The mouth of a wafer dryer's bowl needs a piece that the door lands on and locks into; 200 a year. Depths count from the plane of the door's back when shut. A 3 mm face plate with a 290.3 mm hole lies at 1 to 4 mm. The bowl's shell, 289 mm outside and 285 mm inside, starts at 26 mm. The door carries a plug of 281 mm diameter with an inflatable rubber seal, 10 mm wide, between 13 and 23 mm; it is 280 mm across when flat, is blown up to 1.4 bar, and must then keep the door from being pulled open. Deionised water, dilute peroxide and nitrogen at up to 100 °C wet the inside, which may not shed metal or hold dirt.

Sealing and locking both depend on a true round bore, so this is a turned ring of 316L, later welded to plate and shell and electropolished. Its bore is 285 mm, flush with the shell.

The lock is a channel 288 mm in diameter, centred on the seal. Its floor is 8 mm wide, and each side slopes back to the bore over 3 mm. The swollen seal gets a 1.5 mm step to hold on to, and no sharp edge to rub on as it rolls in and out. Behind the channel 4.5 mm of metal remains, and 1.4 bar strains it little: 0.14 × 144 / 4.5 = 4.5 MPa.

In front, a rim of 290 mm passes through the face plate and stands 1 mm proud, so the door lands on the ring and not on the plate. The ring then steps out to 297 mm, a shoulder that sets the plate's place. At the rear, a socket 289.2 mm wide and 3 mm deep centres the shell for welding.

The part in CadQuery (millimetres):

```python
"""Bowl ring. The door shuts on its rim; the inflated seal swells into its channel and locks the door.
Depths in this program count from the door's front face, so they are 19 more than those from its back. The origin lies in the plane of the door's back, and z points out of the bowl, toward the door"""

import cadquery as cq

DOOR_T = 19
SEAL_SPAN = (32, 42)
FACE_DEPTH = 20
FACE_T = 3
FACE_BACK = FACE_DEPTH + FACE_T
BOWL_R = 142.5
BOWL_T = 2
BOWL_OUT = BOWL_R + BOWL_T
RIM_R, RING_R, RING_END, CHANNEL_R = 145, 148.5, 48, 144
SHELL_START = 45


def axial_section(front, *points):
    """(diameter, depth) round the section of a piece on the rotor's axis, whose origin lies at the depth front."""
    return cq.Workplane("XZ").polyline([(d / 2, front - depth) for d, depth in points]).close()


bore, channel, socket, (start, end) = 2 * BOWL_R, 2 * CHANNEL_R, 2 * BOWL_OUT + 0.2, SEAL_SPAN
result = axial_section(
    DOOR_T,
    (bore + 1, DOOR_T), (2 * RIM_R, DOOR_T), (2 * RIM_R, FACE_BACK), (2 * RING_R, FACE_BACK), (2 * RING_R, RING_END), (socket, RING_END),
    (socket, SHELL_START), (bore, SHELL_START), (bore, end + 2), (channel, end - 1), (channel, start + 1), (bore, start - 2), (bore, DOOR_T + 1),
).revolve(360, (0, 0, 0), (0, 1, 0))
```
